- Carries two bushes that guide a 5.97 mm rod in the barrel of an oscillating knife, and an oiled felt ring that keeps dust out.
- Datum: a step in the barrel that faces down. Below it the bore is 26 mm; above it 24.4 mm, then 24 mm from 43 mm up.
- Bushes, pressed in: 6 × 12 × 8 mm and 6 × 10 × 10 mm. Felt: 6 × 15 × 2 mm.
- The blade drags the rod sideways with 30 N, 53 mm below datum.
- Oil drips down the rod from above and must reach both bushes.
- Three M3 screws come through the barrel's wall 62.5 mm above datum, at 90°, 210° and 330°. They end 8.3 mm from the axis.
- Free length: 13.4 mm below datum to 69.9 mm above. It goes in from below.
- We need 800 a year.

The rod runs freely only if both bushes share one axis, so their seats are bored in one holding, from below. The 12 mm bush therefore sits at the bottom, and the tool reaches the 10 mm seat through a 10.5 mm bore. A lip with an 8 mm hole stops the upper bush and lets oil past the rod.

The bushes' middles are 5.5 mm below and 41 mm above datum, 46.5 mm apart. Drag then loads the upper one with 30 × 47.5/46.5 = 31 N and the lower one with 61 N.

Outside, only two lands fit the barrel: 25.97 mm under the step and 23.95 mm over the top 11 mm. The waist between them is 19 mm. The upper land gives the screws 3.7 mm of thread.

The felt lies in a 15 mm groove below the lower bush. A 14 mm bore at the top gathers the oil. 6061 turns easily and keeps it light.

The part in CadQuery (millimetres):

```python
"""Guide insert. Its lower end is z = 0, 12.5 mm below datum, and z points up. Names that end in _Z are heights in the tool, where datum is at 63."""

from math import radians, tan
import cadquery as cq

LEAD_IN, EDGE = 0.5, 0.3
M3 = 3


def above(origin, outline):
    """An outline given by heights in the tool, counted from the piece's own origin."""
    return [(d, round(z - origin, 3)) for d, z in outline]


BUSH_D = 10
BUSH_L = 10
LOWER_BUSH_D = 12
LOWER_BUSH_L = 8
BARREL_D = 39.96  # outside of the barrel; here only the outer limit of the cut that makes the waist
BARREL_BORE = 24
GUIDE_SEAT_D = 26
GUIDE_STOP_Z = 63
GUIDE_SCREW_Z = 125.5
GUIDE_ANGLES = (90, 210, 330)
GUIDE_Z, GUIDE_TOP_Z, GUIDE_LAND, GUIDE_WAIST_D, GUIDE_BORE, GUIDE_EASED, GUIDE_LIP = 50.5, 131, 11, 19, 14, 10.5, (8, 2)
WIPER_Z, WIPER_D, WIPER_T, GUIDE_MOUTH = GUIDE_Z + 1, 15, 2, LOWER_BUSH_D + 2 * LEAD_IN
LOWER_BUSH_Z, MIDDLE_BUSH_Z = WIPER_Z + WIPER_T, 99
GUIDE_LIP_Z = MIDDLE_BUSH_Z + BUSH_L
GUIDE_FOOT_D, GUIDE_HEAD_D = GUIDE_SEAT_D - 0.03, BARREL_BORE - 0.05
GUIDE_OUT = above(GUIDE_Z, [(GUIDE_FOOT_D - 2 * EDGE, GUIDE_Z), (GUIDE_FOOT_D, GUIDE_Z + EDGE), (GUIDE_FOOT_D, GUIDE_STOP_Z - EDGE), (GUIDE_FOOT_D - 2 * EDGE, GUIDE_STOP_Z), (GUIDE_HEAD_D, GUIDE_STOP_Z),
                            (GUIDE_HEAD_D, GUIDE_TOP_Z - 1), (GUIDE_HEAD_D - 2, GUIDE_TOP_Z)])
GUIDE_WAIST = (GUIDE_WAIST_D, GUIDE_STOP_Z - GUIDE_Z, GUIDE_TOP_Z - GUIDE_LAND - GUIDE_Z)
GUIDE_IN = above(GUIDE_Z, [(GUIDE_MOUTH, GUIDE_Z), (GUIDE_MOUTH, LOWER_BUSH_Z), (LOWER_BUSH_D, LOWER_BUSH_Z + LEAD_IN), (LOWER_BUSH_D, LOWER_BUSH_Z + LOWER_BUSH_L),
                           (GUIDE_EASED, LOWER_BUSH_Z + LOWER_BUSH_L), (GUIDE_EASED, MIDDLE_BUSH_Z - LEAD_IN), (BUSH_D, MIDDLE_BUSH_Z - LEAD_IN + (GUIDE_EASED - BUSH_D) / 2 / tan(radians(59))),
                           (BUSH_D, GUIDE_LIP_Z), (GUIDE_LIP[0], GUIDE_LIP_Z), (GUIDE_LIP[0], GUIDE_LIP_Z + GUIDE_LIP[1]), (GUIDE_BORE, GUIDE_LIP_Z + GUIDE_LIP[1]),
                           (GUIDE_BORE, GUIDE_TOP_Z - 1), (GUIDE_BORE + 2, GUIDE_TOP_Z)])
WIPER_GROOVE = (WIPER_D, WIPER_Z - GUIDE_Z, LOWER_BUSH_Z - GUIDE_Z)


def band(d, start, end, other):
    """The ring cut by a groove of that diameter, open toward the other diameter."""
    small, large = sorted((d, other))
    return cq.Workplane("XY").workplane(offset=start).circle(large / 2).circle(small / 2).extrude(end - start)


guide = (
    cq.Workplane("XZ")
    .polyline([(d / 2, z) for d, z in [*GUIDE_OUT, *GUIDE_IN[::-1]]])
    .close()
    .revolve(360, (0, 0, 0), (0, 1, 0))
    .cut(band(*GUIDE_WAIST, BARREL_D))
    .cut(band(*WIPER_GROOVE, LOWER_BUSH_D))
)

# Screw holes, from the bore out through the side
screw = cq.Workplane("YZ", origin=(0, 0, GUIDE_SCREW_Z - GUIDE_Z)).circle(M3 / 2).extrude(GUIDE_SEAT_D / 2)
for angle in GUIDE_ANGLES:
    guide = guide.cut(screw.rotate((0, 0, 0), (0, 0, 1), angle))

result = guide
```
